The middle body of a fanless servo motor holds the stator core, carries away its heat and joins two end shields. Distances run from the front end face.

- Core: steel, 170.3 ±0.06 mm diameter, from 34.5 to 169.5 mm; enters from the front and must stop there
- Core temperature up to 120 °C; torque 108 N m; no slip
- A 3 mm rod guides the core during fitting, in a half-round groove of 2 mm radius in its rim, 60° above the horizontal on the left, seen from the front
- End shields: faces 204 mm apart; spigots 175.9 mm diameter, 7 mm long, each with an O-ring of 2 mm cord on a 173 mm groove
- Four M8 screws from each end, on a 215 mm circle at the corners, reaching 16 mm in
- Outside to follow the shields: 190 mm square, corner radius 24 mm
- About 320 W to shed, partly to still air
- Mass under 8 kg
- 400 a year

The section is the same from end to end, so I extrude it in 6063-T6: light, a good conductor, and cheap to tool at some 82 m a year. The die also forms sixteen cooling grooves, 10 wide and 9 deep, which add 36% to the outer perimeter, and four 6.8 mm screw ports, tapped M8 for 20 mm at each end.

The core is held by shrinkage alone. A 170 mm JS7 bore is 0.22 to 0.38 mm tight. At 160 °C it opens by 0.56 mm, so the core drops in; at 120 °C the loosest pair is still 0.03 mm tight and holds roughly 1,000 N m. The tightest pair stresses the 10 mm wall to about 156 MPa, near the alloy's yield, so I go no tighter.

Behind the core the bore narrows to 167 mm, leaving a 1.5 mm shoulder as the stop. Both ends are bored to 176 mm, 7.5 mm deep, for the spigots. A groove of 2 mm radius at 60° completes the guide rod's channel.

The part in CadQuery (millimetres):

```python
"""Housing. Z runs from the front end face to the rear, and Y points up."""

from math import cos, radians, sin
import cadquery as cq

FRAME, CORNER_R = 190, 24
HALF = FRAME / 2
FRONT_L = 74
HOUSING_L = 204
DIAGONALS = (45, 135, 225, 315)
TAP_DRILL = {3: 2.5, 4: 3.3, 5: 4.2, 6: 5, 8: 6.8, 12: 10.2}
SEAT_D, SEAT_DEPTH = 176, 7.5
BOLT_CIRCLE = 215
BODY_THREAD = 8
BODY_THREAD_DEPTH = 20
GROOVE_W, GROOVE_FIRST, GROOVE_PITCH, GROOVE_R = 10, 48.5, 16, 1
GROOVE_DEPTH = 9
STATOR_D, STATOR_STOP_D = 170, 167
INDEX_D, INDEX_ANGLE = 4, 60  # one groove in the bore and one in the stack, for the jig's loose 3 mm guide rod
SHEET_T, SHEETS = 0.5, 270
STACK_L = SHEET_T * SHEETS
STACK_AT = FRONT_L + (HOUSING_L - STACK_L) / 2
STACK_END = STACK_AT + STACK_L


def polar(r, angle):
    return r * cos(radians(angle)), r * sin(radians(angle))


def circle_of(d, angles=DIAGONALS):
    return [polar(d / 2, a) for a in angles]


def half_section(points):
    """The half section of a round piece, from (radius, z) corners."""
    return cq.Workplane("XZ").polyline(points).close()


def housing_profile():
    across = [way * (GROOVE_FIRST + k * GROOVE_PITCH) for way in (-1, 1) for k in (0, 1)]
    side_grooves = (
        cq.Workplane("XY")
        .pushPoints([(side * HALF, y) for side in (-1, 1) for y in across])
        .rect(2 * GROOVE_DEPTH, GROOVE_W)
        .extrude(HOUSING_L)
    )
    return (
        cq.Workplane("XY")
        .rect(FRAME, FRAME)
        .extrude(HOUSING_L)
        .edges("|Z")
        .fillet(CORNER_R)
        .cut(side_grooves)
        .cut(side_grooves.rotate((0, 0, 0), (0, 0, 1), 90))
        .edges("|Z")
        .filter(lambda e: min(abs(e.Center().x), abs(e.Center().y)) < HALF - CORNER_R - 0.1)
        .fillet(GROOVE_R)
    )


def housing_front_bore():
    seat, bore, stop = SEAT_D / 2, STATOR_D / 2, STACK_END - FRONT_L
    return [(seat + 0.6, 0), (seat, 1.5), (seat, SEAT_DEPTH), (bore + 0.6, SEAT_DEPTH), (bore, SEAT_DEPTH + 1.5), (bore, stop), (STATOR_STOP_D / 2, stop)]


def housing_rear_bore():
    seat = SEAT_D / 2
    return [(seat + 0.6, HOUSING_L), (seat, HOUSING_L - 1.5), (seat, HOUSING_L - SEAT_DEPTH), (STATOR_STOP_D / 2, HOUSING_L - SEAT_DEPTH)]


def make_housing():
    # seats of both spigots and of the stator
    bore = half_section([(0, 0), *housing_front_bore(), *housing_rear_bore()[::-1], (0, HOUSING_L)]).revolve(360, (0, 0, 0), (0, 1, 0))
    index_groove = cq.Workplane("XY").moveTo(*polar(STATOR_D / 2, INDEX_ANGLE)).circle(INDEX_D / 2).extrude(HOUSING_L)
    return (
        housing_profile()
        .cut(bore)
        .cut(index_groove)
        # screw ports
        .faces(">Z")
        .workplane(origin=(0, 0, 0))
        .pushPoints(circle_of(BOLT_CIRCLE))
        .cboreHole(TAP_DRILL[BODY_THREAD], BODY_THREAD, BODY_THREAD_DEPTH)
        .faces("<Z")
        .workplane(origin=(0, 0, 0))
        .pushPoints(circle_of(BOLT_CIRCLE))
        .hole(BODY_THREAD, BODY_THREAD_DEPTH)
    )


result = make_housing()
```
